Three folding blades of a drone rotor are held between a thick hub below and a plate above. The plate is your part.

From the rotor's axis, the blades' pivots stand on a 48 mm radius, 120 degrees apart. At each, an M5 bolt with a 10 mm washer clamps the plate onto the end of a steel bush, 11 mm across; round that lies a plastic friction washer of 21 mm, which the plate must back up.

At full speed, 3,600 rpm, each blade pulls outward with 2.9 kN, and plate and hub share this equally. Lift adds 82 N per blade and tips its root up against the plate. The rotor starts and stops thousands of times, in rain and spray, and every gram here spins. Four rotors an aircraft make 1,600 plates a year.

The three pulls balance each other, so the shape follows them: a star with three straight arms that meet in a small disc. It is flat, and so is laser-cut from 3 mm 7075-T6 and tumbled, which takes the sharp edges off. Then it is anodised, because rain and spray would pit this alloy if it were left bare, most of all beside the steel bushes, and cracks start from pits.

Each arm is 11 mm wide, with a slot of 4 x 28 mm along its middle to save mass. What remains is 7 x 3 = 21 mm². Half a blade's pull, 1,450 N, puts 69 MPa on it, low enough for many starts in an alloy that yields near 500.

The arms end in discs of 21 mm, as wide as the friction washers, so a root that lift tips up finds support all round. The bolt holes are 5.3 mm, close enough to keep the bolts upright. A 6 mm hole marks the centre.

The model, in CadQuery:

```python
"""Top plate."""

import math
import cadquery as cq

PIVOT_R = 48
EYE_D = 23
TOP_PLATE_T = 3


def three_arms(centre, arm, end):
    star = cq.Workplane("XY").circle(centre / 2).extrude(TOP_PLATE_T)
    spoke = (
        cq.Workplane("XY")
        .box(PIVOT_R, arm, TOP_PLATE_T, centered=(False, True, False))
        .union(cq.Workplane("XY").center(PIVOT_R, 0).circle(end / 2).extrude(TOP_PLATE_T))
    )
    for k in range(3):
        star = star.union(spoke.rotate((0, 0, 0), (0, 0, 1), 120 * k))
    # the corners where the arms meet the centre and the ends
    return (
        star.edges("|Z")
        .filter(lambda e: math.hypot(e.Center().x, e.Center().y) < PIVOT_R - arm / 2)
        .fillet(6)
    )


plate = (
    three_arms(20, 11, EYE_D - 2)
    .faces(">Z")
    .workplane(origin=(0, 0, 0))
    .circle(3)
    .cutThruAll()
    .polarArray(PIVOT_R / 2, 0, 360, 3)
    .slot2D(28, 4)
    .cutThruAll()
    .polarArray(PIVOT_R, 0, 360, 3)
    .circle(5.3 / 2)
    .cutThruAll()
)

result = plate
```
